Two battery packs ride on top of a drone's plastic tank. Design the plate between them and the tank.

Datum: the plate's centre, y fore and aft.
- Packs: side by side, each 75 mm wide, 195 mm long and 1.95 kg.
- Tank: four M4 threads at x = ±45, y = ±109, standing 2 mm proud of the floor. The moulding may be 1% off size. The floor is 180 mm wide, with a channel 6 mm deep across it under each strap.
- Two straps, 20 mm wide, go round packs and plate at y = ±50 and must not wander.
- A block 110 x 20 mm lies on the plate at y = ±109, held by the same screws.
- Load: 150 N down at full thrust with the tank empty.
- Light weight matters; damp, with some pesticide.
- 300 a year.

The packs need a flat bed, and the straps something firm to pull against. A flat plate does both, so I rout it from 2 mm phenolic laminate, which needs no tool. It measures 160 x 238 mm and leaves 10 mm to each side of the floor.

It stands on the four threads, 2 mm above the tank. If it sags by that much under 150 N, the floor carries it, so it needn't be thicker.

At each strap a notch 28 mm long and 5 mm deep comes in exactly to the packs' sides at x = ±75. The strap runs straight down and can't wander along the edge.

A 1% error moves the threads by up to 1.2 mm. The holes are 6.5 mm, which gives an M4 screw 1.25 mm all round. Six windows of 48 x 42 mm save weight and leave webs of 20 and 27 mm between them.

The model, in CadQuery:

```python
"""Battery tray."""

import cadquery as cq

UP = (True, True, False)
CORNERS = ((1, 1), (-1, 1), (-1, -1), (1, -1))
TRAY_HOLE = 6.5
PACK_SIZE = (75, 195, 65)
TRAY_SIZE = (160, 238, 2)
PACK_STOP_X = 45
PACK_STOP_Y = 109
TRAY_HOLES = [(sx * PACK_STOP_X, sy * PACK_STOP_Y) for sx, sy in CORNERS]
STRAP_Y = 50
STRAP_W = 20

width, length, thick = TRAY_SIZE

strap_notches = (
    cq.Workplane("XY")
    .pushPoints([(sx * (PACK_SIZE[0] + 10), sy * STRAP_Y) for sx, sy in CORNERS])
    .box(20, STRAP_W + 8, thick, centered=UP)
    .edges("|Z")
    .fillet(3.5)
)

windows = (
    cq.Workplane("XY")
    .rarray(PACK_SIZE[0], 62, 2, 3)
    .box(48, 42, thick, centered=UP)
    .edges("|Z")
    .fillet(8)
)

tray = (
    cq.Workplane("XY")
    .box(width, length, thick, centered=UP)
    .edges("|Z")
    .fillet(12)
    .cut(strap_notches)
    .cut(windows)
    .faces(">Z")
    .workplane(origin=(0, 0, thick))
    .pushPoints(TRAY_HOLES)
    .hole(TRAY_HOLE)
)

result = tray
```
